Crimp terminals come on a metal strip 0.3 mm thick, with 1.5 mm pilot holes every 12 mm. A swinging lever feeds the strip by one pitch for each crimp, 1,800 an hour. I need the finger that hangs on the lever and pushes in the holes. On the way back, 13.3 mm, it must slip over the strip.

Datum: the lever's pivot pin for this finger, at the end of the feed. The pin's journal is 4.45 mm thick and leaves 3.2 mm between its head and a sleeve, centred over the row of holes. The track that carries the strip is 14 mm below the pin's axis. Under the holes it has a groove 2 mm wide and 0.4 mm deep. The hole to be pushed is then centred 17.5 mm ahead of the pin.

A torsion spring of 0.8 mm wire lays one leg on the finger's back to press it down. The feed spring pulls the lever with 34 N, 14.5 mm from the lever's pivot. The pin is 48 mm below that pivot and 6.5 mm ahead of it, so at the end of the feed the finger pushes the strip with 34 × 14.5 / (48 − 6.5 × 14 / 17.5) = 11.5 N. 120 a year.

The finger has to push one way and slip the other, so its tooth has an upright front and an underside that slopes at about 29°. Going forward, the front bears on the hole's edge. Going back, the slope lifts the tooth out, and the spring drops it into the next hole.

The plate is 3 mm thick, which leaves 0.1 mm on each side between the pin's head and the sleeve. That is too thick for a 1.5 mm hole, so the tooth is thinned to 1 mm. Its two front corners meet the hole's rim 0.56 mm ahead of the centre, and the front face is placed to suit. The thinned part reaches 2 mm above the track, so the full plate stays clear of the strip. The tip passes through the strip into the groove.

The back is straight, for the spring's leg. An 8 mm eye surrounds the 4.5 mm bore.

The load is only 11.5 N, but tooth and bore rub at every stroke. The 42CrMo4 is therefore nitrided after laser cutting, drilling and wire erosion of the tooth.

CAD program (CadQuery, mm):

```python
"""Feed pawl. The strip is fed toward +X, and Z is up. The pin's axis is at X = -41.5, Z = 6; the row of holes is at Y = -6."""

import math
import cadquery as cq

DIP = 6
SEAL_NECK = (3.4, 3.8)
STRIP_THICK = 0.3
STRIP_PITCH = 12
CARRIER = 4
PILOT_HOLE = 1.5


def both(value, middle=0):
    return middle - value, middle + value


def polar(radius, degrees, u=0, v=0):
    return u + radius * math.cos(math.radians(degrees)), v + radius * math.sin(math.radians(degrees))


ANVIL_FACE = -4
STRIP_Z = -DIP - SEAL_NECK[0] / 2 - STRIP_THICK  # top of the track, 14 below the pin's axis
PILOT_Y = ANVIL_FACE - CARRIER / 2
PAWL_PIN = (-41.5, 6)
PAWL_TOOTH = 1
PAWL_GROOVE = (2, 0.4)
PAWL_TIP = (math.sqrt(PILOT_HOLE ** 2 - PAWL_TOOTH ** 2) / 2 - 2 * STRIP_PITCH, STRIP_Z - PAWL_GROOVE[1])  # in the hole to be pushed, level with the groove's floor
PAWL_BACK = [polar(4, 55, *PAWL_PIN), (PAWL_TIP[0], PAWL_TIP[1] + 3.5)]
PAWL_Y = both(1.5, PILOT_Y)
PAWL_WIDTH = PAWL_Y[1] - PAWL_Y[0]
PAWL_BORE = 4.5
RELIEF_WIDTH = 6 - PAWL_TOOTH / 2
PAWL_RELIEFS = [(PILOT_Y + side * (PAWL_TOOTH + RELIEF_WIDTH) / 2, STRIP_Z - 2) for side in (-1, 1)]  # they leave the tooth
PAWL_RELIEFS = [(PILOT_Y + side * (PAWL_TOOTH / 2 + RELIEF_WIDTH / 2), STRIP_Z - 2) for side in (-1, 1)]  # they leave the tooth

reliefs = (
    cq.Workplane("YZ", origin=(PAWL_PIN[0], 0, 0))
    .pushPoints(PAWL_RELIEFS)
    .rect(RELIEF_WIDTH, 8)
    .extrude(-PAWL_PIN[0])
    .edges("|X")
    .fillet(0.8)
)

result = (
    cq.Workplane("XZ", origin=(0, PAWL_Y[1], 0))
    .polyline([polar(4, -119, *PAWL_PIN), PAWL_TIP, *PAWL_BACK[::-1]])
    .close()
    .extrude(PAWL_WIDTH)
    .moveTo(*PAWL_PIN)
    .circle(8 / 2)
    .extrude(PAWL_WIDTH)
    .moveTo(*PAWL_PIN)
    .circle(PAWL_BORE / 2)
    .extrude(PAWL_WIDTH, combine="cut")
    .cut(reliefs)
)
```
